This plate covers the right shoulder of a pool robot's shell, where a screw ties the shell to the chassis.

Datum: the screw's axis, x outward, y to the rear, z up from the floor of the screw's well in the shell.
- The well is 16.4 mm across at its floor. The screw is a 4.2 mm pan head, 8 mm across the head, and it clamps cover and shell together.
- The shell has a second hole, 5.0 mm, at x -22.5, y +91.
- The recess for the cover is about 52 × 160 mm and 1 mm deep under the shell's skin, which you get as a surface. On the steep outer flank it ends in a ledge.

The robot may be lifted by its front edge with 200 N. That edge lies ahead of the two front screws, so about 120 N passes under this head. Expect sun, chlorinated water and knocks. Once unscrewed, the cover must come off with a flat screwdriver. We need 20,000 a year.

Sun and knocks point to ASA, injection moulded. The plate lies 0.85 mm below the shell's skin and 1.1 mm above it, so it is about 2 mm thick on top between the ribs, thinner on the steep flank, and stays 0.15 mm off the recess floor. It seats on the screw's well instead, through a moulded cup with a 2 mm floor. The 120 N under the head bears on a ring from 4.6 to 8 mm, about 33 mm², which is 3.6 MPa.

A 5.04 mm peg presses into the rear hole and stops the plate turning about its one screw. Cup and peg both point down, so they draw with the mould.

On the steep flank a feathered edge would chip, so the edge is cut blunt and stands over the ledge. A 12 mm wide notch at the rear takes the screwdriver. No blade enters the 0.15 mm under the plate, so the underside is relieved by 0.8 mm along the notch's inner edge, 12 mm wide and 4 mm inward. That opens 0.95 mm for a blade with a 0.6 mm tip: tilted 11° to clear the recess's rear wall, it reaches 1.5 mm under the plate (1.5 × tan 11° + 0.6 = 0.9 mm). The relief alone would leave less than 1 mm of plate, so the top is built up by 1 mm over it and for 2 mm round it, which makes about 1.7 mm. Five crescent ribs, up to 3.1 mm high, cross the top. Solid, they would make the plate nearly 5 mm thick at their crests against 2 mm between them, and it would sink and warp. So they are cored from below, which leaves about 2.3 mm at the crests and 1.4 mm on their steep front faces.

The part in CadQuery (millimetres):

```python
"""Right shoulder cover, drawn about the robot's origin: the brief's datum lies at x 174.5, y -136, z 166.4, and the axes point the same ways."""

import math
import cadquery as cq

DRAFT = 0.7  # degrees, on bosses, ribs and bores
SHELL_ROWS = [
    (-214, 108, 110, 207, 99, 209.5, 79, 211.5, 70, 212.5, 49),
    (-190, 140, 110, 206, 130, 208, 100, 212.3, 91, 213.4, 59),
    (-160, 174, 105, 201, 163, 206, 122, 213, 114, 214.4, 71),
    (-120, 201, 100, 194, 190, 204, 144, 213.5, 137, 215.3, 86),
    (-70, 223, 95, 187, 210, 202, 163, 214, 156, 215.8, 105),
    (-10, 237, 85, 181, 221, 200, 174, 214, 168, 216, 122),
    (45, 238, 85, 177, 223, 196, 174, 214, 170, 216, 125),
    (105, 228, 85, 172, 216, 188, 166, 213, 163, 215.5, 114),
    (165, 210, 85, 165, 200, 180, 154, 212, 152, 214.5, 98),
    (220, 180, 85, 159, 174, 173, 141, 211, 140, 213.5, 82),
    (272, 142, 85, 152, 139, 170, 127, 210.5, 126, 212.3, 68),  # the tail's top
    (320, 104, 85, 152, 103, 170, 101, 209.5, 100, 211, 55),
]
SHELL_EDGE = 7  # radius at nose and tail
SEAT = 0.15  # a cover's rim above the shell
SHOULDER = [(174, -160), (160, -155), (152.5, -143), (147.5, -112), (141.5, -62), (143, -38), (154, -19), (172, -5), (186, -1), (192, -20), (193, -75), (192.5, -122), (187, -149)]
SHOULDER_SINK, SHOULDER_SCREW, SHOULDER_PEG = 1.0, (174.5, -136, 164), (152, -45)  # the screw's z is the top of the chassis lug
SHOULDER_LAND = [(-128, 172.5), (-110, 180.9), (-90, 186.5), (-75, 189.2), (-60, 190.8), (-37, 192.3), (-22, 193.8), (-10, 196), (-4, 199.2), (2, 200)]  # y, z: on the steep flank the cover's edge is blunt, and stands over a ledge
WAVE_Y, WAVE_PITCH, WAVE_COUNT, WAVE_H, WAVE_X = -119, 22, 5, 3.1, (149, 191)
WAVE_CORE = 0.6  # the cores' skin lies this far under the plate's underside, and rises through it only under the ribs
PRY_AT, PRY_TURN, PRY = (177, -3), 18, (12, 7)  # the notch that a shoulder cover is prised off by
PRY_RELIEF, PRY_HUMP = (4, 0.8), (2, 1)  # under the notch's inner edge: reach inward and depth; over it: margin round the relief and height


def tan(degrees):
    return math.tan(math.radians(degrees))


def polar(r, degrees):
    return r * math.cos(math.radians(degrees)), r * math.sin(math.radians(degrees))


def boss(spot, d, root, tip, draft, on=cq.Plane.XY()):
    """A round pocket square to a plane, d across at the tip and wider by its draft at the root above."""
    depth = root - tip
    return cq.Solid.makeCone(d / 2 + depth * tan(draft), d / 2, depth, on.toWorldCoords((*spot, root)), on.zDir * -1)


def pin_hole(spot, d, start, end):
    return cq.Workplane("XY", origin=(*spot, start)).circle(d / 2).extrude(end - start)


def block(u0, u1, v0, v1, root, tip, on):
    """A rib, pad or pocket square to a plane, of this size at the tip and wider by its draft at the root."""
    grow = abs(tip - root) * tan(DRAFT)
    return (
        cq.Workplane(on)
        .workplane(offset=root)
        .center((u0 + u1) / 2, (v0 + v1) / 2)
        .rect(abs(u1 - u0) + 2 * grow, abs(v1 - v0) + 2 * grow)
        .extrude(tip - root, taper=DRAFT)
    )


CLEAR = {2.9: 3.2, 3.5: 3.9, 4.2: 4.6}


def row_at(rows, s):
    """The row at s, on smooth curves through the given rows."""
    def slope(k):
        a, b, c = rows[max(k - 1, 0)], rows[k], rows[min(k + 1, len(rows) - 1)]
        if a is b or b is c:
            return [(v - u) / (c[0] - a[0]) for u, v in zip(a, c)]
        p, q = b[0] - a[0], c[0] - b[0]
        return [((v - u) / p * q + (w - v) / q * p) / (p + q) for u, v, w in zip(a, b, c)]

    k = min(max(sum(r[0] <= s for r in rows) - 1, 0), len(rows) - 2)
    h = rows[k + 1][0] - rows[k][0]
    t = (s - rows[k][0]) / h
    return [(1 + 2 * t) * (1 - t) ** 2 * a + t * (1 - t) ** 2 * h * p + t * t * (3 - 2 * t) * b + t * t * (t - 1) * h * q
            for a, b, p, q in zip(rows[k], rows[k + 1], slope(k), slope(k + 1))]


def both_sides(half):
    return [(-u, z) for u, z in half[::-1]] + half


def inset(corners, s, wall, more):
    """The clockwise corners of the section at s, moved in by a wall (square to the skin) and by more (in the section's plane)."""
    here, ahead = ([cq.Vector(u, z) for u, z in corners(v)] for v in (s, s + 0.1))
    ways = [(b - a).normalized() for a, b in zip(here, here[1:])]
    out = []
    for p, q, a, b in zip(here, ahead, [ways[0], *ways], [*ways, ways[-1]]):
        along = (a + b).normalized()
        inward, bend = cq.Vector(along.y, -along.x), along.dot(a)
        out.append(p + inward * ((wall * math.hypot(1, (q - p).dot(inward) / 0.1) + more) / (0.25 + 0.75 * bend)))
    out[0], out[-1] = out[0] - ways[0] * wall, out[-1] + ways[-1] * wall  # a room runs past the open side
    return out


def skin(corners, start, end, edge, wall, place, step=22):
    """A smooth solid lofted through rounded sections from start to end, both ends closed with an edge radius; with a wall, the room inside it."""
    r, turns = edge - wall, [math.radians(a) for a in (75, 57, 38, 19)]
    nose = [(edge - r * math.sin(a), r * (1 - math.cos(a))) for a in turns] + [(edge, 0), (edge + 3, 0), (edge + 9, 0)]
    first, last = start + edge + 20, end - edge - 20
    count = round((last - first) / step)
    stations = [(start + d, more) for d, more in nose] + [(first + (last - first) * k / count, 0) for k in range(count + 1)] + [(end - d, more) for d, more in nose[::-1]]
    wires = []
    for s, more in stations:
        points = [cq.Vector(*place(s, p.x, p.y)) for p in inset(corners, s, wall, more)]
        knots = [points[0], *((a + b) * 0.5 for a, b in zip(points[1:-2], points[2:-1])), points[-1]]
        curves = [cq.Edge.makeBezier([a, b, c]) for a, b, c in zip(knots, points[1:], knots[1:])]
        wires.append(cq.Wire.assembleEdges([*curves, cq.Edge.makeLine(points[-1], points[0])]))
    return cq.Solid.makeLoft(wires)


NOSE_Y, TAIL_Y = SHELL_ROWS[0][0], SHELL_ROWS[-1][0]


def seam_z(y):
    return row_at(SHELL_ROWS, y)[10]


def endwise(s, start, end):
    """1 at the start, -1 at the end: the share of the end faces' lean."""
    return (start + end - 2 * s) / (end - start)


def hull(wall=0.0):
    """The shell's body above its lower seam."""
    def corners(y):
        _, top, crown, *rest = row_at(SHELL_ROWS, y)
        return both_sides([(crown, top), *zip(rest[::2], rest[1::2])])

    return skin(corners, NOSE_Y, TAIL_Y, SHELL_EDGE, wall, lambda y, x, z: (x, y + (z - seam_z(y)) * tan(1.5) * endwise(y, NOSE_Y, TAIL_Y), z))


def top_of(solid, x, y):
    """The height of a skin over a spot."""
    upright = cq.Edge.makeLine(cq.Vector(x, y, 0), cq.Vector(x, y, 300))
    return max(v.Z for v in upright.intersect(solid).Vertices())


def shoulder_plan(grow=0.0):
    """The shoulder cover's outline as an upright prism."""
    spots = [cq.Vector(*p) for p in SHOULDER]
    ways = [(b - a).normalized() for a, b in zip(spots[-1:] + spots, spots[1:] + spots[:1])]
    outline = [(p.x - way.y * grow, p.y + way.x * grow) for p, way in zip(spots, ways)]
    return cq.Workplane("XY", origin=(0, 0, 140)).spline(outline, periodic=True, makeWire=True).extrude(100)


def below_land():
    """What lies under the shoulder cover's lower edge."""
    return (
        cq.Workplane("YZ", origin=(WAVE_X[1] - 6, 0, 0))
        .spline(SHOULDER_LAND)
        .lineTo(SHOULDER_LAND[-1][0], 160)
        .lineTo(SHOULDER_LAND[0][0], 160)
        .close()
        .extrude(12)
    )


def waves(body, rise=1.1):
    """The shoulder cover's top: the hull's skin with five crescent ribs, each steep toward the front. With the room inside a wall and another rise, the cores under them."""
    def lift(x, y):
        across = (2 * x - sum(WAVE_X)) / (WAVE_X[1] - WAVE_X[0])
        phase = (y - WAVE_Y - 0.8 * (x - WAVE_X[0] - 25) + 3 * across**2) / WAVE_PITCH + 0.15
        if abs(across) >= 1 or not 0 < phase < WAVE_COUNT:
            return 0
        t = phase % 1
        return WAVE_H * (1 - across**2) ** 0.7 * math.sin(math.pi / 2 * min(t / 0.25, (1 - t) / 0.75)) ** 2

    columns = list(range(138, 199, 5))
    table = [(y, *(top_of(body, x, y) for x in columns)) for y in range(-170, 21, 19)]
    wires = []
    for k in range(70):
        y, *tops = row_at(table, -165 + 2.5 * k)
        points = [cq.Vector(x, y, z + rise + lift(x, y)) for x, z in zip(columns, tops)]
        top = cq.Edge.makeSpline(points, parameters=columns)
        back = [points[-1], cq.Vector(columns[-1], y, 120), cq.Vector(columns[0], y, 120), points[0]]
        wires.append(cq.Wire.assembleEdges([top, *(cq.Edge.makeLine(a, b) for a, b in zip(back, back[1:]))]))
    return cq.Solid.makeLoft(wires)


def make_right_shoulder_cover():
    x, y, z = SHOULDER_SCREW
    notch = cq.Plane(origin=(*PRY_AT, 0), xDir=(*polar(1, PRY_TURN), 0), normal=(0, 0, 1))
    side, inner = PRY[0] / 2, -PRY[1] / 2
    shell, seat = hull(), hull(SHOULDER_SINK - SEAT)
    top = waves(shell)

    # hollow the ribs from below, and stop short of the plate's edge
    cores = cq.Workplane(obj=waves(seat, -WAVE_CORE)).intersect(shoulder_plan(-1))

    # lets a blade in under the notch's inner edge
    relief = cq.Workplane(obj=hull(SHOULDER_SINK - SEAT - PRY_RELIEF[1])).intersect(
        block(-side, side, inner - PRY_RELIEF[0], inner + 0.5, 195, 225, notch)
    )

    # makes up the plate's thickness over the relief
    hump = cq.Workplane(obj=top).translate((0, 0, PRY_HUMP[1])).intersect(
        block(-side - PRY_HUMP[0], side + PRY_HUMP[0], inner - PRY_RELIEF[0] - PRY_HUMP[0], -inner, 195, 225, notch)
    )

    beneath = (
        cq.Workplane(obj=seat)
        .union(cores)
        .union(relief)
        .cut(boss((x, y), 16, 200, z + 2.4, 1))
        .cut(pin_hole(SHOULDER_PEG, 5.04, top_of(shell, *SHOULDER_PEG) - 7, 240))
    )

    mouth = cq.Vector(x, y, top_of(shell, x, y))
    spot = cq.Vertex.makeVertex(*mouth.toTuple())
    around = min(shell.Faces(), key=lambda face: face.distance(spot))
    sink = boss((0, 0), 10, 2.5, -1.4, 55, cq.Plane(origin=mouth, normal=around.normalAt(mouth)))
    pry = cq.Workplane(notch).workplane(offset=150).rect(*PRY).extrude(90).edges("|Z").fillet(1.5)

    return (
        cq.Workplane(obj=top)
        .union(hump)
        .intersect(shoulder_plan())
        .cut(beneath)
        .cut(below_land())
        .cut(boss((x, y), 12, 200, z + 4.4, 1))
        .cut(sink)
        .cut(pry)
        .cut(pin_hole((x, y), CLEAR[4.2], z, 200))
    )


result = make_right_shoulder_cover()
```
